Needed: the insulation between a motor core's end face and its twelve coils. The same part serves both ends.

- Datum: the core's end face. Bore 32 mm; teeth 4 mm wide; slots from 17 to 25 mm out, 1.8 mm open.
- Four holes of 1.5 mm in the core, at radius 25.7, at 30°, 120°, -120° and -30° from a tooth.
- Slot liners of 0.25 mm film stand 2.5 mm out of the core and must not creep out.
- Wire of 0.375 mm is wound over each tooth under tension.
- After winding, a wedge is pushed along each slot from one end. Its head lies 17.25 to 18.1 mm out and comes as near as 2.35 mm to each tooth's middle.
- At one end, 24 pins of 0.64 mm square stand 25.6 mm out and 2 mm either side of each tooth's middle. They are soldered to a circuit board 7.6 mm above the datum, with a 1.3 mm locating hole at radius 25.55, 0°.
- Surrounding bore: 54 mm; at the end with the pins, a cap of 53.9 mm inside, which narrows to 53.7 mm away from the core. Winding at about 122 °C, 325 V.
- 60,000 a year.

One ring for all twelve teeth saves placing twelve loose pieces. It is injection-moulded in PBT-GF30 V0, which stands the heat and resists flame.

The base repeats the core's slots and is 2.6 mm high. Ledges above it stop the liners with 0.1 mm to spare. Its slots widen toward the core, which leads the film in and gives the mould its draft.

Over each tooth a crown rises to 3.4 mm with 0.75 mm rounded edges, so the wire doesn't bend over a sharp corner. An inner wall of 5.4 mm and an outer wall of 6.4 mm keep the turns in place. Posts carry the board at 7.6 mm, and a single peg lets it on one way only.

Four pegs of 1.58 mm press into the core. The pin holes are 0.82 mm round, less than the pins' 0.9 mm diagonal, so the corners bite. The outside is 53.6 mm.

The model, in FreeCAD:

```python
"""Tooth insulator. One ring for all teeth, pressed on the core's end by four pegs. The liners stand in its slots and stop under its ledges."""

import math
import FreeCAD as App
import Part
from FreeCAD import Vector

TEETH = 12
BORE_D = 32
TOOTH_W, SHOE_X, YOKE_X, SLOT_OPENING, SLOT_R, SLOT_APEX_R = 4, 17, 25, 1.8, 0.5, 2
PEG_R, PEG_D, PEG_L, PEG_FIT, PEG_ANGLES = 25.7, 1.5, 2.5, 0.08, (30, 120, -120, -30)  # the insulators go on one way only
FILM, LINER_PAST, SHOE_TIP = 0.25, 2.5, 3.6  # the liner's flaps end at the tips of the shoes
WEDGE_HEAD = 0.85
COIL_FROM, COIL_TO, COIL_BORE, COIL_R = SHOE_X + FILM + WEDGE_HEAD, YOKE_X - FILM, TOOTH_W + 2 * FILM, 0.75
LEDGE_H, CROWN_H, INNER_WALL_H, OUTER_WALL_H, POST_H = LINER_PAST + 0.1, 3.4, 5.4, 6.4, 7.6
INSULATOR_R = 26.8
INSULATOR_BORE_R = 16.1
POST_W = 1.8
BOARD_PEG_D = 1.1
BOARD_PEG_X = 25.55
TERMINAL_AT = (25.6, 2)
TERMINAL_IN = 3.2
TERMINAL_SEAT_D = 0.82        # the square pin's corners bite into it
BOARD_T = 1.6


def tan(degrees):
    return math.tan(math.radians(degrees))


def turned(point, degrees):
    c, s = math.cos(math.radians(degrees)), math.sin(math.radians(degrees))
    return (point[0] * c - point[1] * s, point[0] * s + point[1] * c, *point[2:])


def ring_of(point, count, first=0):
    return [turned(point, first + 360 * k / count) for k in range(count)]


TERMINALS = [turned((TERMINAL_AT[0], side * TERMINAL_AT[1]), 360 * k / TEETH) for k in range(TEETH) for side in (-1, 1)]  # start, end of each coil
CORE_PEGS = [turned((PEG_R, 0), a) for a in PEG_ANGLES]


def outline(corners, z):
    """A closed wire through the corners at height z, rounded where they have a radius."""
    points = [Vector(c[0], c[1], z) for c in corners]
    starts, ends, arcs = [], [], []
    for k, corner in enumerate(corners):
        point = points[k]
        if len(corner) == 2:
            starts.append(point)
            ends.append(point)
            arcs.append(None)
            continue
        radius = corner[2]
        back = (points[k - 1] - point).normalize()
        ahead = (points[(k + 1) % len(points)] - point).normalize()
        half_angle = back.getAngle(ahead) / 2
        run = radius / math.tan(half_angle)
        middle = point + (back + ahead).normalize() * (radius / math.sin(half_angle) - radius)
        starts.append(point + back * run)
        ends.append(point + ahead * run)
        arcs.append(Part.Arc(starts[k], middle, ends[k]).toShape())
    edges = []
    for k, arc in enumerate(arcs):
        edges.append(Part.LineSegment(ends[k - 1], starts[k]).toShape())
        if arc:
            edges.append(arc)
    return Part.Wire(edges)


def prism(corners, z, top):
    """The outline of the corners, filled from z to top."""
    return Part.Face(outline(corners, z)).extrude(Vector(0, 0, top - z))


def around(shape):
    """The shape at each tooth."""
    return [shape.rotated(Vector(0, 0, 0), Vector(0, 0, 1), 360 * k / TEETH) for k in range(TEETH)]


HALF_SLOT = 180 / TEETH


def on_slot_line(x, off=0):
    """The point at x in a tooth's frame that lies off the middle line of the slot beside it."""
    return x, x * tan(HALF_SLOT) - off / math.cos(math.radians(HALF_SLOT))


def mirrored(corners):
    """The same corners, backward, at the next tooth."""
    return [turned((x, -y, *r), 2 * HALF_SLOT) for x, y, *r in reversed(corners)]


def slot_corners(wider=0):
    """The slot between the teeth at 0 and 30 degrees, with its opening led into the bore and each side moved out by wider."""
    opening = SLOT_OPENING / 2 + wider
    shoe_x, yoke_x, half_tooth = SHOE_X - wider, YOKE_X + wider, TOOTH_W / 2 - wider
    side = [on_slot_line(BORE_D / 2 - 1.5, opening), on_slot_line(shoe_x, opening), (shoe_x, half_tooth, SLOT_R + wider), (yoke_x, half_tooth, SLOT_R + wider)]
    return [*side, (*on_slot_line(yoke_x), SLOT_APEX_R + wider), *mirrored(side)]


draft = 0.6

# The base has the core's slots, a little wider where the liners enter
base = Part.makeCylinder(INSULATOR_R, LEDGE_H)
base = base.cut(Part.makeCylinder(INSULATOR_BORE_R, LEDGE_H + 2, Vector(0, 0, -1)))
slot = Part.makeLoft([outline(slot_corners(), LEDGE_H), outline(slot_corners(LEDGE_H * tan(2.5)), 0)], True, True)
base = base.cut(around(slot))

peg_r = (PEG_D + PEG_FIT) / 2
peg = Part.makeCylinder(peg_r, PEG_L - 0.5, Vector(0, 0, 0.5 - PEG_L))
peg = peg.fuse(Part.makeCone(PEG_D / 2 - 0.2, peg_r, 0.5, Vector(0, 0, -PEG_L)))
pegs = [peg.translated(Vector(x, y, 0)) for x, y in CORE_PEGS]

# Outer wall
wall_h = OUTER_WALL_H - LEDGE_H
lean = wall_h * tan(draft)
outer_wall = Part.makeCone(INSULATOR_R, INSULATOR_R - lean, wall_h, Vector(0, 0, LEDGE_H))
wall_bottom = outline(ring_of((*on_slot_line(COIL_TO), SLOT_APEX_R - FILM), TEETH), LEDGE_H)
wall_top = outline(ring_of((*on_slot_line(COIL_TO + lean), SLOT_APEX_R - FILM + lean), TEETH), OUTER_WALL_H)
outer_wall = outer_wall.cut(Part.makeLoft([wall_bottom, wall_top], True, True))

# On each tooth: the crown that the wire bends over, the inner wall, and a post for the winding board
half, inner = COIL_BORE / 2, INSULATOR_BORE_R + 0.02
crown = Part.makeBox(YOKE_X - SHOE_X, COIL_BORE, CROWN_H - LEDGE_H, Vector(SHOE_X, -half, LEDGE_H))
crown_edges = [e for e in crown.Edges if abs(e.CenterOfMass.z - CROWN_H) < 1e-6 and abs(abs(e.CenterOfMass.y) - half) < 1e-6]
crown = crown.makeFillet(COIL_R, crown_edges)

side = [(inner, SHOE_TIP - 0.3, 0.3), (SHOE_X, SHOE_TIP - 0.3, 0.3), (SHOE_X, half), (COIL_FROM, half, 0.3)]
inner_wall = prism([*[(x, -y, *r) for x, y, *r in side], *reversed(side)], LEDGE_H, INNER_WALL_H)

post_x, post_l = (COIL_TO + INSULATOR_R) / 2, INSULATOR_R - COIL_TO - 0.15
post = prism([(post_x + i * post_l / 2, j * POST_W / 2, 0.4) for i, j in ((-1, -1), (1, -1), (1, 1), (-1, 1))], OUTER_WALL_H, POST_H)

teeth = around(crown.fuse(inner_wall).removeSplitter()) + around(post)

board_peg = Part.makeCone(BOARD_PEG_D / 2, BOARD_PEG_D / 2 - 0.1, BOARD_T + 0.4, Vector(BOARD_PEG_X, 0, POST_H))  # the board goes on one way only

insulator = base.fuse(outer_wall).removeSplitter()
insulator = insulator.multiFuse([*pegs, *teeth, board_peg]).removeSplitter()
seats = [Part.makeCylinder(TERMINAL_SEAT_D / 2, TERMINAL_IN, Vector(x, y, OUTER_WALL_H - TERMINAL_IN)) for x, y in TERMINALS]
insulator = insulator.cut(seats)

result = insulator
Part.show(result)
```
